- A standing axle that carries two free-running wheels outside a carriage box.
- Datum: the middle of the carriage.
- Box: two 6 mm side plates with outer faces at ±388 mm. The axle passes through both and does not turn.
- Wheels: centred at ±530 mm, each on two 6005 bearings (25 mm bore) whose outermost faces are at ±545 mm. The outer rings turn, and the inner rings must slide on by hand.
- Between plate and bearing stands a loose distance piece. An M8 screw with a washer at each end must clamp everything against the plate, whatever the welded box measures.
- Load: 410 N up at each wheel.
- 40 a year.

Because the inner rings stand still, they need only a sliding fit. That allows one straight bar, ground centreless to 25 g6 over its whole length, with no shoulders. 25 h6 would not ensure that the rings slide on by hand: a bar of 25.000 mm is 0.010 mm too thick for the smallest ring, at 24.990 mm. 25 g6 (24.980 to 24.993 mm), the usual fit for wheels on a standing axle, is 0.003 mm tight at the very worst and 0.020 mm loose at most. Should the thickest bar meet the smallest ring and stick, the fitter takes another wheel with its bearings. C45 bar is cut off, chamfered 1 mm, then drilled and tapped M8, 22 mm deep, at both ends in a jig.

The length is 1,087 mm, so each end stops 1.5 mm short of the outer bearing face. The washer then always bears on the ring and never on the axle, even if the box comes out slightly narrow.

Bending is greatest at the side plate: 410 N x 142 mm = 58 Nm, or 38 MPa in a 25 mm bar. The wheel rises about 0.9 mm relative to the box under this load, which a free wheel tolerates.

The model, in build123d:

```python
"""Rear axle. Ground to 25 g6, so that the standing inner rings of the 6005 bearings slide on by hand."""

from build123d import *

PITCH = {4: 0.7, 5: 0.8, 6: 1, 8: 1.25, 10: 1.5, 12: 1.75}
SHAFT_LEAD = 1
WHEEL_W = 30
WHEEL_Y = 530
SHAFT_D, SHAFT_END = 25, WHEEL_Y + WHEEL_W / 2
BOTH = (-1, 1)


def turned(profile, mode=Mode.ADD):
    """A profile of (radius, z) revolved about Z."""
    with BuildSketch(Plane.XZ) as section:
        Polygon(*profile, align=None)
    revolve(section.sketch, Axis.Z, mode=mode)


AXLE_END, AXLE_TAP, AXLE_DRILL = SHAFT_END - 1.5, 22, 26  # short, so that the end screws clamp whatever the welded box measures

core = (8 - PITCH[8]) / 2
with BuildPart() as axle:
    Cylinder(SHAFT_D / 2, 2 * AXLE_END)
    chamfer(axle.edges().filter_by(GeomType.CIRCLE), SHAFT_LEAD)
    for s in BOTH:  # tapped M8
        hole = [(0, 0), (4, 0), (4, AXLE_TAP), (core, AXLE_TAP), (core, AXLE_DRILL), (0, AXLE_DRILL + 2)]
        turned([(r, s * (AXLE_END - depth)) for r, depth in hole], Mode.SUBTRACT)

result = axle.part
```
